- Keeps spilt liquid on a drone's battery socket away from the power board behind it.
- Datum: on the socket's flat top, midway between its power blades. The top slopes about 4° down toward the front.
- Socket: top 60 mm wide, from 12 mm ahead to 18 mm behind. Two upright power blades, 18 × 3 mm, stand 14 mm each side; two 2 mm pins stand 4 mm each side, 8 mm ahead.
- Power board: upright, directly behind the socket, with its edge just under the socket's top.
- Rear cover: a notch 106 mm wide at its back, 24 mm behind the datum, and 107 mm at its front; its roof is about 26 mm up, and also slopes about 4° down toward the front.
- Battery: a connector nose 96 mm wide comes down from above, many times a day.
- Frame wall: 2 mm thick, its outer face about 17 mm ahead of the datum. A notch in it, 107 mm wide, goes down to the level of the socket's top. Ahead of the wall is open air.
- 40,000 a year.

Liquid can't be kept off an open socket, so I give it a way out. The hood is a tray with a floor, two sides and a back, and no front. The 4° slope then drains it forward, away from the board.

Outside, without its rib, it is 105.6 mm wide at the rim, just inside the 106 mm notch, and its back stands 23 mm behind the datum, so the floor covers the board's edge. It is 26 mm high, about level with the cover's roof. Inside, 100.6 mm leaves the 96 mm battery nose about 2 mm each side.

Liquid on the cover's roof runs forward to the notch too. Round a plain rim, a gap of 0.3 mm at the back and up to 0.8 mm at the sides would let it down on to the board. So the top 3 mm of the rim has a square-cornered rib round the outside of back and sides. It stands 1.2 mm proud at the back, where the cover's edge presses it in by 0.9 mm. Across the sides it is 1 mm wider than the notch, which presses in 0.5 mm at each, and it narrows toward the back as the notch does, so that the cover slides on from behind without catching. The wall bends under the rib, so the contact is light. That is enough, because liquid can't stand deep there: it spills over the rim into the tray.

Pressed EPDM lets the nose knock against it all day without cracking, and it insulates if the compound is low in carbon black, which conducts. The floor is 1.6 mm thick, the walls 2.5 mm. Slots and holes are cut to the exact size of blades and pins, which gives no squeeze, so the adhesive that bonds the floor to the socket must run unbroken round each. The floor's front edge lies on the frame wall and ends 0.2 mm short of its outer face. Left loose, it would let drops creep back under it, so I have it bonded along the wall's edge too. The wall's notch also leaves a gap of about 1 mm at each side of the hood, which must be filled with sealant from the floor up to the rib. One degree of draft releases it from the mould.

CAD program (FreeCAD, mm):

```python
"""Socket hood. Lines the rear cover's notch, and sheds spills forward, away from the power board; z from the socket's top."""

import FreeCAD as App
import Part
from FreeCAD import Vector
from math import hypot, pi, radians, tan

WEB_Y = -48.5
FOOT_SCREW_Y = -32
POWER_BLADES = (-14, 14)
DATA_PINS = [(-4, -8), (4, -8)]
HOOD_W = 105.6


def slope(angle):
    return tan(radians(angle))


def oblong(width, height, radius, y, z):
    """A rounded rectangle's wire, centred on x = 0."""
    dx, dy = width / 2 - radius, height / 2 - radius
    arcs = []
    for k, (i, j) in enumerate(((1, 1), (-1, 1), (-1, -1), (1, -1))):
        circle = Part.Circle(Vector(i * dx, y + j * dy, z), Vector(0, 0, 1), radius)
        arcs.append(Part.ArcOfCircle(circle, k * pi / 2, (k + 1) * pi / 2))
    edges = []
    for k, arc in enumerate(arcs):
        edges.append(arc.toShape())
        edges.append(Part.LineSegment(arc.EndPoint, arcs[(k + 1) % 4].StartPoint).toShape())
    return Part.Wire(edges)


def tapered_oblong(width, height, radius, y, start, stop, draft):
    """The rounded rectangle drawn down from start to stop, narrowing by the draft."""
    inset = (start - stop) * slope(draft)
    top = oblong(width, height, radius, y, start)
    bottom = oblong(width - 2 * inset, height - 2 * inset, radius - inset, y, stop)
    return Part.makeLoft([bottom, top], True, True)


def rib_outline(inset, z):
    """The rib's trapezoid, with every side moved in by the inset."""
    lean = (54.2 - 53.4) / (24.4 + 20)
    front, back = -20 + inset, 24.4 - inset
    front_x, back_x = [54.2 - lean * (y + 20) - inset * hypot(1, lean) for y in (front, back)]
    return Part.makePolygon([
        Vector(-front_x, front, z),
        Vector(front_x, front, z),
        Vector(back_x, back, z),
        Vector(-back_x, back, z),
        Vector(-front_x, front, z),
    ])


hood = tapered_oblong(HOOD_W, 60, 2, -6.8, 26, 0, 1)

# rib that the cover's edge presses on; it narrows as the notch does
rib = Part.makeLoft([rib_outline(3 * slope(1), 23), rib_outline(0, 26)], True, True)
hood = hood.fuse(rib).removeSplitter()

hood = hood.cut(tapered_oblong(HOOD_W - 5, 55, 1, -6.8, 26, 1.6, 1))

# open front; the floor's edge is bonded to the frame wall
front_y = WEB_Y - FOOT_SCREW_Y
hood = hood.cut(Part.makeBox(200, front_y + 50, 200, Vector(-100, -50, -100)))

for x in POWER_BLADES:
    hood = hood.cut(Part.makeBox(18, 3, 2, Vector(x - 9, -1.5, 0)))
for x, y in DATA_PINS:
    hood = hood.cut(Part.makeCylinder(1, 2, Vector(x, y, 0)))

result = hood.removeSplitter()
Part.show(result)
```
